One rivet holds a horn's contact stack together and carries its current out through the steel housing.

- Stack, from inside: contact arm 0.8 mm, plastic spacer 3.0, contact spring 0.4, plastic plate 2.0, housing 1.0, nylon 1.4, brass terminal 0.8 mm.
- Holes in arm and terminal are 3.1 mm. Between them the rivet runs in a nylon sleeve with a 2.95 mm bore, which must seal on it.
- Current: 1.5 A mean, 5.5 A if the horn stalls. The plastics will settle, so conduction may not rely on clamping pressure.
- The arm's root is 8 mm across. The earthed diaphragm lies 2.16 mm beyond it and comes up to 0.2 mm nearer. Keep 0.5 mm clear.
- A connector pushes the terminal sideways with 80 N.
- Wet and vibrating surroundings.
- One per horn, 500,000 a year.

Because the plastics settle, each end needs a metal joint of its own. The head is soldered to the contact arm. The tail is spun over the terminal and swells to 3.1 mm, filling its hole. Brass C260 heads cold, conducts well and solders easily once tinned.

The grip is 9.4 mm, the sum of the seven layers. The shank is 3.0 mm, tight in the 2.95 mm sleeve. Pushed sideways with 80 N, its 7.1 mm² section sees 11 MPa in shear.

The head is 6.5 mm across, which gives a wide solder face and still fits inside the arm's 8 mm root. It is 1 mm thick, so with the diaphragm at its nearest about 0.95 mm of air remains. The upset outside is 4.4 mm across and 1.6 mm high, and overlaps the terminal's hole by 0.65 mm all round.

The part in CadQuery (millimetres):

```python
"""Long rivet."""

import cadquery as cq

WALL = 1
CHAMBER_H = 9
GASKET_SQUEEZED = 0.36
DIAPHRAGM_T = 0.35
DISH_H = 0.8
DISC_T = 0.8
CROWN_H = 2.3
DISC_SPACER_T = 2
TAB_T = 0.8
POCKET_FLOOR = 1.4
RIVET_D, RIVET_HOLE, RIVET_UPSET_D, RIVET_UPSET_H = 3, 3.1, 4.4, 1.6
RIVET_HEAD_D, RIVET_HEAD_H = 6.5, 1
BASE_T = 2
SPRING_T, ARM_T, LEAF_STEP = 0.4, 0.8, 0.5
POINT_H = 1
HUB_Z = CROWN_H + DISC_T + DISC_SPACER_T + DIAPHRAGM_T
DIAPHRAGM_Z = HUB_Z - DIAPHRAGM_T - DISH_H
FLANGE_Z = DIAPHRAGM_Z + DIAPHRAGM_T + GASKET_SQUEEZED
SHELF_Z = FLANGE_Z + CHAMBER_H
PAD_Z = SHELF_Z + POCKET_FLOOR
SPRING_Z = SHELF_Z - WALL - BASE_T - SPRING_T
SPACER_T = 2 * (LEAF_STEP + POINT_H)
ARM_Z = SPRING_Z - SPACER_T - ARM_T
LONG_GRIP = PAD_Z + TAB_T - ARM_Z

grip = LONG_GRIP

shank, swelled, upset = RIVET_D / 2, RIVET_HOLE / 2, RIVET_UPSET_D / 2
pin = (
    cq.Workplane("XZ")
    .polyline([(0, -RIVET_HEAD_H), (RIVET_HEAD_D / 2, -RIVET_HEAD_H), (RIVET_HEAD_D / 2, 0), (shank, 0),
               (shank, grip - TAB_T), (swelled, grip - TAB_T), (swelled, grip),
               (upset, grip), (upset, grip + RIVET_UPSET_H), (0, grip + RIVET_UPSET_H)])
    .close()
    .revolve(360, (0, 0, 0), (0, 1, 0))
    .faces("<Z or >Z")
    .edges()
    .fillet(0.3)
)

result = pin
```
